- Hangs a spring can, 260 across, from a pin at a robot's elbow.
- Datum: centre of the pin's bearing.
- Bearing: self-aligning roller, 40 × 80 × 28, which must stay put sideways and come out for service.
- Can lid: flat steel, 105 below the datum.
- On the lid, M12 nuts stand 92 either side of the centre, along the lug's width. Stay within 78 either side, so that a spanner fits.
- On the arm's side, a 70 shoulder of the pin ends 35 from the bearing's mid-plane, and a 52 collar runs on from there to the bearing. The piece must clear both.
- A pin cap, 78 across, covers the bearing's outer side.
- Pull: up to 22.6 kN, away from the lid, at every arm stroke.
- 800 a year, indoors, dusty.

A thick plate with a bored eye does this job, and S355 welds straight onto the lid. I flame-cut it from 50 plate, bore it, and paint it with the welded can.

The eye is bored 79.98 from the outer side, 39 deep, which leaves a lip of 70 bore behind the bearing. A retaining ring in an 83.5 groove holds the other side. The bearing then sits at mid-thickness, so the pull doesn't bend the plate. The mouth beyond it takes the pin cap.

The plate is 130 wide, which leaves 25 beside the bore and stays clear of the spanner. The two sides together have about 2,600 mm², so 22.6 kN makes 9 MPa. The width runs straight down to the lid and gives the weld a foot of 130 × 50. The upper corners are rounded to 20.

The model, in CadQuery:

```python
"""Can lug, drawn lying down about the bearing's centre: y points away from the lid, and z to the outer side, where the pin cap sits."""

import cadquery as cq

TIGHT = 0.02  # a housing's bore under its bearing, for bearings with a bore above 20 mm

# sealed spherical roller bearing BS2-2208-2RS
BEARING_OUTSIDE = 80
BEARING_WIDTH = 28
BEARING_SEAT = BEARING_OUTSIDE - TIGHT  # the housing's bore, N7

CAN_TOP = -125
CAN_LID = 20
EYE_T = 50
LUG_W = 130
LUG_TOP = 70
SEAT_DEPTH = 39
LEAD = 1
EYE_D = 70
CIRCLIP_Z = EYE_T / 2 - SEAT_DEPTH + BEARING_WIDTH
CIRCLIP_D = 83.5
CIRCLIP_W = 2.65

foot = CAN_TOP + CAN_LID
top = EYE_T / 2
shoulder = top - SEAT_DEPTH

lug = (
    cq.Workplane("XY")
    .box(LUG_W, LUG_TOP - foot, EYE_T)
    .translate((0, (LUG_TOP + foot) / 2, 0))
    .edges("|Z and >Y").fillet(20)
    .edges("|Z and <Y").fillet(2)
)

# The bearing's seat with its lead-in, the circlip groove and the smaller bore behind the shoulder
eye = (
    cq.Workplane("XZ")
    .polyline([
        (0, top),
        (BEARING_SEAT / 2 + LEAD, top),
        (BEARING_SEAT / 2, top - LEAD),
        (BEARING_SEAT / 2, CIRCLIP_Z + CIRCLIP_W),
        (CIRCLIP_D / 2, CIRCLIP_Z + CIRCLIP_W),
        (CIRCLIP_D / 2, CIRCLIP_Z),
        (BEARING_SEAT / 2, CIRCLIP_Z),
        (BEARING_SEAT / 2, shoulder),
        (EYE_D / 2, shoulder),
        (EYE_D / 2, -top),
        (0, -top),
    ])
    .close()
    .revolve(360, (0, 0), (0, 1))
)

result = lug.cut(eye)
```
